Below a robot's shoulder, two cheeks hang from the axis that lifts the arm sideways. This part ties their lower ends together and carries the drive that twists the arm. The datum is the twist axis at that drive's output face, which looks up: a 20 mm pilot recess, six M6 threads on a 40 mm circle, two 4 mm dowels on a 44 mm circle. The drive's own fixing screws, six M5 on a 105 mm circle, have their heads 8 to 13 mm below the face and must stay within reach of a key. The cheeks' inner faces stand at ±58 mm and end 2 mm above the datum. Each has holes 9 mm above it for M5 screws at ±7 mm and 6 mm dowels at ±17 mm. A ring passes 39 mm above. The lifting drive peaks at 204 N m and acts through one cheek. Twenty a year.

The lifting torque enters through two dowels 34 mm apart: 204/0.034 = 6 kN each. That sets the material. In a seat 6 mm wide and 12 mm deep it presses with 83 MPa, which 7075 takes without the holes growing. The dowels sit in two lugs, 15 mm high and 22 mm deep, whose outer faces are milled flat for the cheeks. These flats run down to a ledge 1.5 mm above the datum, 0.5 mm below the cheeks' ends. A ledge at 2 mm would leave no gap, and a cheek that meets the ledge first keeps its dowels out.

Between the lugs a 10 mm plate lies on the drive's output. Its screws are sunk 6.5 mm, so their heads stay below the top.

A skirt with a 5.5 mm wall hangs 10 mm down round the edge and laps the tops of the drive's screw heads by 2 mm. To keep those heads within reach I drill ten 14 mm holes through the plate, five on each side between the lugs. The drive turns under them, so each screw can be brought beneath a hole. The whole is milled from a 126 mm round.

The part in CadQuery (millimetres):

```python
"""Shoulder yoke base. The origin is where the twist axis meets the axis that lifts the arm, 112 above the brief's datum; z points up."""

import cadquery as cq

LEAD = 0.4  # lead-in chamfer of seats and spigots
SEAT = 0.02
SLIDE = 0.05
TIGHT = 0.02
PILOT = 2

YOKE_Y, YOKE_Z, YOKE_D = 58, -112, 126
PLATE = 10  # thickness of the plate on the twist drive's output
DRIVE_OD = 116
CHEEK_Z = YOKE_Z + 9  # height of the cheeks' screws and dowels


def level(z):
    return cq.Workplane("XY", origin=(0, 0, z))


def side_hole(x, profile):
    """A hole along y, turned from (radius, y) points."""
    return cq.Workplane("XY", origin=(x, 0, CHEEK_Z)).polyline(profile).close().revolve(360, (0, 0), (0, 1))


# Round body with a block for each cheek
base = level(YOKE_Z - 10).circle(YOKE_D / 2).extrude(10 + PLATE)
base = base.union(level(YOKE_Z).rarray(1, 2 * YOKE_Y - 22, 1, 2).rect(44, 22).extrude(15))

# the cheeks end 0.5 above this ledge, so that their dowels alone place them
base = base.cut(level(YOKE_Z + 1.5).rarray(1, 2 * YOKE_Y + 20, 1, 2).rect(80, 20).extrude(20))
base = base.cut(level(YOKE_Z - 10).circle((DRIVE_OD - 1) / 2).extrude(10))

# a key reaches the twist drive's screws through these
for start in (-44, 136):
    base = base.cut(level(YOKE_Z).polarArray(98 / 2, start, 88, 5).circle(14 / 2).extrude(20))

# Spigot, screw holes and dowel holes on the twist drive's output
spigot = level(YOKE_Z).circle((20 - SLIDE) / 2).extrude(-PILOT).faces("<Z").edges().chamfer(LEAD)
base = base.union(spigot)
base = (
    base.copyWorkplane(level(YOKE_Z + PLATE))
    .polarArray(40 / 2, 30, 360, 6)
    .cboreHole(6.6, 11, PLATE - 3.5, PLATE + 1)
)
base = base.cut(level(YOKE_Z).pushPoints([(-22, 0), (22, 0)]).circle((4 + SEAT) / 2).extrude(4.6))

# Tapped holes, with their core holes, and dowel seats for the cheeks
dowel = 6 - TIGHT
thread = [(0, YOKE_Y), (2.5, YOKE_Y), (2.5, YOKE_Y - 10.6), (2.1, YOKE_Y - 10.6), (2.1, YOKE_Y - 12.2), (0, YOKE_Y - 12.2)]
seat = [(0, YOKE_Y), (dowel / 2, YOKE_Y), (dowel / 2, YOKE_Y - 13), (0, YOKE_Y - 13 - 0.3 * dowel)]  # they carry the roll torque
for hole in [side_hole(x, thread) for x in (-7, 7)] + [side_hole(x, seat) for x in (-17, 17)]:
    base = base.cut(hole).cut(hole.mirror("XZ"))

result = base
```
